On top of a lifting column, a pair of these carries two sheave shafts, over which chains run to a 50 kg counterweight. Heights count from the crown plate: the shafts lie 30 mm up and 167 mm apart, their 12 mm journals run in 28 x 8 mm ball bearings, and the inner faces of the pair are 132 mm apart. The crown plate has M6 threads 50 mm each side of the middle, in two rows 147 mm apart; a sheet cover, 162 mm wide, 252 mm long and 65.5 mm high inside, is screwed to the pair 9 mm up, at the middle and 90 mm each side, and two columns a year need four pieces.

Each shaft turns the chains through a right angle, so it feels √2 x 490 N = 693 N, or 347 N at each bearing. That is light work for S235, and the bearings set the shape.

The cheek is a bar of 15 x 230 x 50 mm, milled from a block. Its outer face then lies against the inside of the cover, which is screwed straight into three M4 threads.

Each bearing sits in a 28 mm bore, 8 mm deep, cut from the inner face. A 22 mm hole runs on through, which leaves a shoulder behind the outer ring and a way to push the bearing out.

Two 6.6 mm holes run down the full height, midway in the thickness, for long M6 screws. At 50 mm from the middle they pass between the two bearing bores, 16 mm clear of each.

The part in build123d (millimetres):

```python
"""Sheave cheek. Its inner face is x = 0."""

from build123d import *

RIGHT = (1, 0, 0)
LEFT = (-1, 0, 0)
BACK = (0, 1, 0)
UP = (0, 0, 1)
CUT = Mode.SUBTRACT


def row(count, pitch, middle=0):
    return [middle + pitch * (k - (count - 1) / 2) for k in range(count)]


def cross(us, vs):
    return [(u, v) for u in us for v in vs]


PITCH = {4: 0.7, 5: 0.8, 6: 1, 8: 1.25, 10: 1.5, 12: 1.75, 16: 2, 24: 3}
CLEAR = {4: 4.5, 5: 5.5, 6: 6.6, 8: 9, 10: 11, 12: 13.5, 16: 17.5}
LEAD_IN = 0.5
BEARINGS = {"6205": (25, 52, 15), "6004": (20, 42, 12), "6002": (15, 32, 9), "6001": (12, 28, 8),
            "7205": (25, 52, 30), "7204": (20, 47, 28), "7001": (12, 28, 16)}
WEIGHT_Y = 190
CHAIN_FRONT_Y = -33
SHEAVE_TREAD, LINK_H = 48, 8  # the tread is five pitches across, as ISO 4347 asks
SHEAVE_R = (SHEAVE_TREAD + LINK_H) / 2
SHEAVES_Y, SHEAVE_H = (CHAIN_FRONT_Y + SHEAVE_R, WEIGHT_Y - SHEAVE_R), 30
SHEAVE_SPAN = SHEAVES_Y[1] - SHEAVES_Y[0]
TOP_COVER_HOLES = cross(row(3, 90), [9])
CROWN_CHEEK, CROWN_CHEEK_HOLES = (15, 230, 50), row(2, 100)


def spots(way, level, points=((0, 0),)):
    """Places on the face that looks along way; points give the other two coordinates."""
    k = [abs(w) for w in way].index(1)
    return [Plane((*p[:k], level, *p[k:]), x_dir=BACK if k == 0 else RIGHT, z_dir=way).location for p in points]


def block(x, y, z, mode=Mode.ADD):
    """A box; each size is a centred length or (from, to)."""
    ends = [sorted(s) if isinstance(s, (tuple, list)) else (-s / 2, s / 2) for s in (x, y, z)]
    with Locations(tuple(a for a, _ in ends)):
        Box(*(b - a for a, b in ends), align=Align.MIN, mode=mode)


def drill(at, d, depth):
    with Locations(*at):
        Cylinder(d / 2, depth, align=(Align.CENTER, Align.CENTER, Align.MAX), mode=CUT)


def tap(at, m, depth, blind=False):
    """A thread at its major diameter; a blind one has its core hole two pitches deeper, and the drill's point."""
    drill(at, m, depth)
    if blind:
        core, deep = round(m - PITCH[m] + 0.01, 1), depth + 2 * PITCH[m]
        drill(at, core, deep)
        with Locations(*[p * Pos(0, 0, -deep) for p in at]):
            Cone(0, core / 2, 0.3 * core, align=(Align.CENTER, Align.CENTER, Align.MAX), mode=CUT)


def seat(at, d, depth):
    """An H7 bore with its lead-in."""
    drill(at, d, depth)
    with Locations(*at):
        Cone(d / 2, d / 2 + LEAD_IN, LEAD_IN, align=(Align.CENTER, Align.CENTER, Align.MAX), mode=CUT)


t, length, height = CROWN_CHEEK
shafts = spots(LEFT, 0, cross(row(2, SHEAVE_SPAN), [SHEAVE_H]))
with BuildPart() as piece:
    block((0, t), length, (0, height))
    drill(shafts, 22, t)
    seat(shafts, *BEARINGS["6001"][1:])
    tap(spots(LEFT, 0, TOP_COVER_HOLES), 4, t)
    drill(spots(UP, height, cross([t / 2], CROWN_CHEEK_HOLES)), CLEAR[6], height)

result = piece.part
```
